The upper plate of one fork on a pallet stacker whose forks sink over fixed legs. Lengths run from the fork's heel face, heights from the floor with the fork down.

- Two 19 mm side plates, 146.9 mm apart inside, carry the bending. They reach 1,050 mm back and, ahead of the heel, turn up into uprights. Their top edges are at 88 mm, and this part lies flush with them.
- The fork is 1,150 mm long and 185 wide; a tip guard narrows it to 90 mm over the last 100 mm.
- The leg's top is at 74 mm: stay at least 6 mm above it.
- Two rollers in the leg, 80 mm diameter and 75 wide, have their axes at 797 and 903 mm. They can rock 4.6 mm above their usual top of 80 mm.
- A gusset on the leg begins 18.7 mm ahead of the heel, 26 to 39 mm outside the fork's middle.
- Load: 700 kg per fork. 400 a year.

Between the leg's top and the fork's there are 14 mm, of which 6 must stay free. A 6.35 mm plate leaves 7.7. It is laser-cut from S355 and welded to the side plates from below, so the upper face stays flat for the pallet.

The plate fits between the sides as far as 1,050 mm. Beyond their ends it widens to the full 185 mm, then tapers to 90 at the tip.

A rocking roller rises to 84.6 mm, above the plate's underside at 81.6. So there is a window of 186 x 99 mm over the pair, which leaves 24 mm of plate along each side.

At the heel the middle stops 15 mm ahead of the face, short of the gusset. Two narrow ears run on to 70 mm beside the uprights. They carry the long welds past the highly stressed inner corner and let them end about midway across the bend, where the steel is neither pulled nor pressed much.

CAD program (CadQuery, mm):

```python
"""Fork top. It lies between the fork's sides, and is as wide as the fork beyond them. It is welded from below;
two ears carry those welds on past the heel, to end where the uprights are neither pulled nor pressed.
x = 0 is the heel face, with the tip toward -x; z = 0 is the plate's underside, 81.65 mm above the floor when the fork is down.
HEEL_X and BOGIE_AT, the middle of the roller pair, are measured from the truck's bulkhead; their difference places the window."""

import cadquery as cq

T6 = 6.35
T19 = 19.05
ROLLER_D = 80
ROLLER_W = 75
BOGIE_AT = (-1055, 36)
BOGIE_ARM = 53
FORK_L = 1150
FORK_W = 185
HEEL_X = -205
NOSE_L = 100
NOSE_HALF = 45
FORK_IN = FORK_W / 2 - T19
FORK_EAR = 70


def both_sides(*half):
    """The points of one half, then their mirror image."""
    return [*half, *[(x, -y) for x, y in half[::-1]]]


window = (
    cq.Workplane("XY")
    .center(BOGIE_AT[0] - HEEL_X, 0)
    .rect(2 * BOGIE_ARM + ROLLER_D, ROLLER_W + 24)
    .extrude(T6)
    .edges("|Z")
    .fillet(12)
)

top = (
    cq.Workplane("XY")
    .polyline(
        both_sides(
            (15, FORK_IN - 25),
            (FORK_EAR, FORK_IN - 6),
            (FORK_EAR, FORK_IN),
            (NOSE_L - FORK_L, FORK_IN),
            (NOSE_L - FORK_L, FORK_W / 2),
            (-FORK_L, NOSE_HALF),
        )
    )
    .close()
    .extrude(T6)
    .edges("|Z")
    .edges(">>X[-2]")
    .fillet(20)
    .edges("|Z")
    .edges("<X")
    .fillet(11)
    .cut(window)
)

result = top
```
